A model rover's nose has two layers. This is the rear one, seen through openings in a front cover, where it must read as an air grille between two clusters of small lamps.

Heights run up the sloping plate from its lower edge, x from the middle.
- Body sides: inner faces at x ±22.5, 2 mm thick, with notches at heights 2.5–6.3 and 10–14.
- The nose is 17.7 mm high.
- The cover lies flat on the front face, held by two 2 mm pegs at x ±20.5, height 15.8.
- Its middle opening narrows from x ±12.7 at height 1.7 to ±6.9 at 13.8.
- Its lamp openings lie within x ±(9.4–20.2), heights 3.1–12.8.
- It carries only the cover, and the thumb that presses the cover on.
- Assembly without glue; sheets vary by 0.1 mm.
- Quantity: 30,000 a year.

Lamps and grille are only looked at, so holes with shadow behind them are enough. A laser cuts them in 2 mm plywood together with the outline.

Three slots 1.5 mm wide make the grille. They are 18.8, 16.2 and 13.8 mm long, so they step in with the cover's opening and stay at least 1.1 mm inside its edge. The bars between them are 1.5 mm. Each lamp cluster has ten 1.5 mm holes in staggered rows, with at least 1.1 mm of wood between neighbours.

Four tabs hold the plate in the body sides. The peg holes are 1.98 mm and have three small nibs that crush on the peg, as nothing else keeps the cover on. They sit in the upper corners, with about 0.9 mm of wood above them, which is the plate's weakest place when the pegs go in.

CAD program (build123d, mm):

```python
"""Grille."""

import math
from build123d import *

T = 2  # basswood ply
NIB_WIDTH = 0.8
LEAD_IN = 0.3  # on tabs, pins and bores
PEG = 2
SEAT_GRIP, SEAT_NIBS, SEAT_BITE = 0.02, (0, 120, 240), 0.13  # a round seat is this much under size, and its nibs crush so deep


def step(point, angle, along, across=0):
    """The point that lies so far along a direction, and so far to its left."""
    c, s = math.cos(math.radians(angle)), math.sin(math.radians(angle))
    return point[0] + along * c - across * s, point[1] + along * s + across * c


HALF = 24.5  # to the outside of the sides
INSIDE = HALF - T
NOSE_HEIGHT = 17.7
GRILLE_TABS = [(2.5, 6.3), (10, 14)]
GRILLE_SLOTS, GRILLE_SLOT_W = [(5.1, 18.8), (8.1, 16.2), (11.1, 13.8)], 1.5  # height, length
LAMP_HOLES, LAMP_HOLE = [(18, 11.7), (15, 11.7), (12, 11.7), (18.8, 9.2), (16, 9.2), (13.2, 9.2), (16.8, 6.7), (14.2, 6.7), (17.9, 4.2), (15.3, 4.2)], 1.5
BEZEL_PEGS = [(-20.5, 15.8), (20.5, 15.8)]  # they show in the face, as the laser cuts no blind hole


def outline(points, radius=0, mode=Mode.ADD):
    face = Face(Wire.make_polygon([Vector(*p) for p in points]))
    add(face.fillet_2d(radius, face.vertices()) if radius else face, mode=mode)


def window(points, radius=0.4):
    outline(points, radius, Mode.SUBTRACT)


def flipped(points):
    return [(-x, y) for x, y in reversed(points)]


def both_halves(points):
    return points + [p for p in flipped(points) if p[0]]


def strip(xs, ys, mode=Mode.ADD):
    with Locations((sum(xs) / 2, sum(ys) / 2)):
        Rectangle(abs(xs[1] - xs[0]), abs(ys[1] - ys[0]), mode=mode)


def tenon(xs, ys):
    """A tab with its corners eased; it starts inside its plate."""
    octagon(abs(xs[1] - xs[0]), abs(ys[1] - ys[0]), LEAD_IN, (sum(xs) / 2, sum(ys) / 2))


def disc(at, radius):
    with Locations(at):
        Circle(radius)


def holes(diameter, *places):
    with Locations(*places or [(0, 0)]):
        Circle(diameter / 2, mode=Mode.SUBTRACT)


def pin_seats(diameter, *places, nibs=SEAT_NIBS):
    """Round holes whose nibs crush on a pin, peg or shaft."""
    for at in places or [(0, 0)]:
        holes(diameter - SEAT_GRIP, at)
        for nib in nibs:
            disc(step(at, nib, diameter / 2 - SEAT_BITE + NIB_WIDTH / 2), NIB_WIDTH / 2)


def panel_with_tabs(half, span, tabs):
    """A cross plate that lies between two sides, with tabs through both."""
    strip((-half, half), span)
    for tab in tabs:
        tenon((-half - T, half + T), tab)


def eight_corners(width, height, corner):
    x, y = width / 2, height / 2
    return both_halves([(x - corner, -y), (x, corner - y), (x, y - corner), (x - corner, y)])


def octagon(width, height, corner, at=(0, 0)):
    with Locations(at):
        outline(eight_corners(width, height, corner))


with BuildPart() as piece:
    with BuildSketch():
        panel_with_tabs(INSIDE, (0, NOSE_HEIGHT), GRILLE_TABS)
        for height, length in GRILLE_SLOTS:
            end, edge = length / 2, GRILLE_SLOT_W / 2
            window(both_halves([(end - edge, height - edge), (end, height), (end - edge, height + edge)]), 0)
        holes(LAMP_HOLE, *LAMP_HOLES, *flipped(LAMP_HOLES))
        pin_seats(PEG, *BEZEL_PEGS)
    extrude(amount=T)

result = piece.part
```
